Under a motor's core, sleeved winding ends 1.8 mm thick run round eight metal legs, and something on each leg must hold them in order. Measured down from the ledge above, the wires lie at 3.9, 6.5 and 9.1 mm, up to two side by side on a level, centred 30.5 and 32.4 mm from the axis. They must stay at least 1 mm from metal.

The leg's outer face is at 27.5 mm radius and the floor is 11 mm below the ledge. The ledge has a hole 2 mm across and 1.5 mm deep at 29.3 mm radius. The place sees vibration, varnish baking and copper that reaches 183 °C in bursts. We need 8,000 a year.

Heat rules out ordinary plastics, and 8,000 a year justify a mould. PPS with 40 % glass stays stiff beside hot copper and insulates.

The comb is a flat plate 3 mm thick with three slots open on the outside, so wires are laid in sideways and not threaded. Each slot is 1.8 mm high, a close hold on the sleeving, and 4.4 mm deep, which takes two wires with 0.7 mm to spare. The ribs between are 0.8 mm. Slot ends stay 2.1 mm from the leg, and the lowest slot 1 mm from the floor.

A 1.9 mm peg on top finds the ledge's hole, and the plate's back lies 0.05 mm from the leg, a gap for adhesive. The plate ends 0.2 mm above the floor, so it never props up the ledge.

The model, in OpenSCAD:

```openscad
// Wire comb. Holds the winding ends apart, and clear of legs and floor. Its peg stands on the origin.

$fn = 96;

LEAD_IN = 0.3;
GLUE = 0.05;  // bond line
FLOOR_Z = 10;
LEADS = 3;
STACK_Z = 23;
SLEEVING_D = 1.8;
// inner lane and lowest level
END_TRACK = 30.5;
END_Z = 11.9;
END_PITCH = 2.6;
END_LEVELS = [for (k = [0 : LEADS - 1]) END_Z + k * END_PITCH];
COMB_T = 3;
COMB_GAP = 0.2;
COMB_TIP = 34;
COMB_PEG_D = 2;
COMB_PEG_L = 1.5;
COMB_PEG_R = 29.3;
COMB_PEG_PLAY = 0.1;
FOOT_D = 55;
LEDGE_T = 2;
eps = 0.01;

back = FOOT_D / 2 + GLUE - COMB_PEG_R;
root = END_TRACK - SLEEVING_D / 2 - COMB_PEG_R;
tip = COMB_TIP - COMB_PEG_R;
top = STACK_Z - LEDGE_T;

module slot() {
    r = SLEEVING_D / 3;
    translate([0, -SLEEVING_D / 2])
        offset(r = r) offset(delta = -r)
            square([2 * (tip - root), SLEEVING_D]);
}

module profile() {
    height = top - FLOOR_Z - COMB_GAP;
    difference() {
        translate([back, -height])
            square([tip - back, height]);
        for (z = END_LEVELS)
            translate([root, z - top])
                slot();
    }
}

module peg() {
    r = (COMB_PEG_D - COMB_PEG_PLAY) / 2;
    h = COMB_PEG_L - COMB_GAP;
    rotate_extrude()
        polygon([
            [0, -eps],
            [r, -eps],
            [r, h - LEAD_IN],
            [r - LEAD_IN, h],
            [0, h]
        ]);
}

union() {
    rotate([90, 0, 0])
        linear_extrude(height = COMB_T, center = true)
            profile();
    peg();
}
```
